This cover closes the outer side of a pool robot's wheel and hides its retaining screw. It turns with the wheel and must come off for service without damage. Measure from the wheel's axis and from the seat, outward positive, in mm.

- Seat: the ends of eight ribs at 0, from radius 47 to 56, in a recess of radius 56.4.
- The wheel's web, from -16 to -13, has four slots at 90°. Each is 12.6 wide and runs from radius 44.8 to 49.15.
- The retaining screw's head ends at -3.6.
- Behind the web a screw head that doesn't go round with the wheel reaches radius 46 and -19.4, and gear teeth reach -22. Nothing may touch them.
- Sun, chlorinated water, knocks against pool walls.
- 80,000 a year.

The slots in the web invite a snap fit, which saves screws on 80,000 caps a year. I mould the cap in ASA, which stands the sun.

It is a shallow disc 111 across, about 2 thick, with a rim that sits on the ribs. Its face stands at +7, clear of the retaining screw.

Four arms, 12 wide, reach through the slots, and their barbs catch 0.1 behind the web. Each barb must give way by 0.6 as the cap goes on. The arm is about 20 long and 3 thick at the root, so the strain is at most 1.5 × 2.95 × 0.6 / 20.2² = 0.65%. The arms thin toward their tips, which lowers it further. The cap must also come off without damage, so the barb's holding face slopes at 45° all the way from the arm, from radius 48.9 at -15.85 to radius 49.75 at -16.7. A face square to the pull over 0.4 of its 0.6, with only the last 0.2 eased, would jam behind the web when levered; at 45° it slides off at any friction below 1. At the slot's edge it lies 0.1 behind the web, and no square strip is left to catch when levering swings the arm's tip outward by its 0.25 of play. The barb then gives way by up to 0.85, and the strain is at most 1.5 × 2.95 × 0.85 / 20.2² = 0.92%, about half of what ASA stands in a snap fit.

The arms end at -19.1 and keep outside radius 47, so they pass both the screw head and the gears. A slide forms each barb.

CAD program (CadQuery, mm):

```python
"""Wheel cap. z runs outward along the wheel's axis; the seat, the brief's 0, is at z = 203."""

import math
import cadquery as cq

DRAFT = 0.6
FAR = 300  # reach of a cutting body
TRACK_X0, TRACK_X1 = 169.5, 207.5
TRACK_MID = (TRACK_X0 + TRACK_X1) / 2
WEB = 3
CAP_X = 210
CAP_R = 55.5
CAP_SEAT, CAP_ARMS, CAP_ARM_R, CAP_ARM_W = 203, 4, 49, 12


def snap_arm(radius, width, root, catch, barb):
    """An arm that hangs from root, with a barb under catch. The barb's holding face slopes at 45 degrees, so that it can be levered off; it crosses catch at the slot's edge, 0.15 outside radius."""
    section = [(radius + barb + 0.35, root), (radius - 1.85, root), (radius - 1.6, catch - 3), (radius - 0.6, catch - 3), (radius + barb, catch - 0.8), (radius + barb, catch + 0.15 - barb), (radius - 0.1, catch + 0.25)]
    tip = catch - 3.2
    tip_half = width / 2 - (root - tip) * math.tan(math.radians(DRAFT))
    flanks = (
        cq.Workplane("YZ")
        .polyline([(-width / 2, root), (width / 2, root), (tip_half, tip), (-tip_half, tip)])
        .close()
        .extrude(FAR)
    )
    return cq.Workplane("XZ").polyline(section).close().extrude(width, both=True).intersect(flanks)


cap = (
    cq.Workplane("XZ")
    .moveTo(49, CAP_X - 0.8)
    .lineTo(CAP_R - 0.6, CAP_X - 2.6)
    .lineTo(CAP_R - 0.1, CAP_X - 3.4)
    .lineTo(CAP_R, CAP_SEAT)
    .lineTo(CAP_R - 1.9, CAP_SEAT)
    .lineTo(CAP_R - 2.2, CAP_X - 4.3)
    .lineTo(48.6, CAP_X - 2.9)
    .threePointArc((27, CAP_X - 2.3), (5, CAP_X - 2.1))
    .lineTo(0, CAP_X - 2.1)
    .lineTo(0, CAP_X)
    .lineTo(5, CAP_X)
    .threePointArc((27, CAP_X - 0.2), (49, CAP_X - 0.8))
    .close()
    .revolve(360, (0, 0, 0), (0, 1, 0))
)

arm = snap_arm(CAP_ARM_R, CAP_ARM_W, CAP_X - 2, TRACK_MID - WEB / 2 - 0.1, 0.75)
for k in range(CAP_ARMS):
    cap = cap.union(arm.rotate((0, 0, 0), (0, 0, 1), k * 360 / CAP_ARMS))

result = cap
```
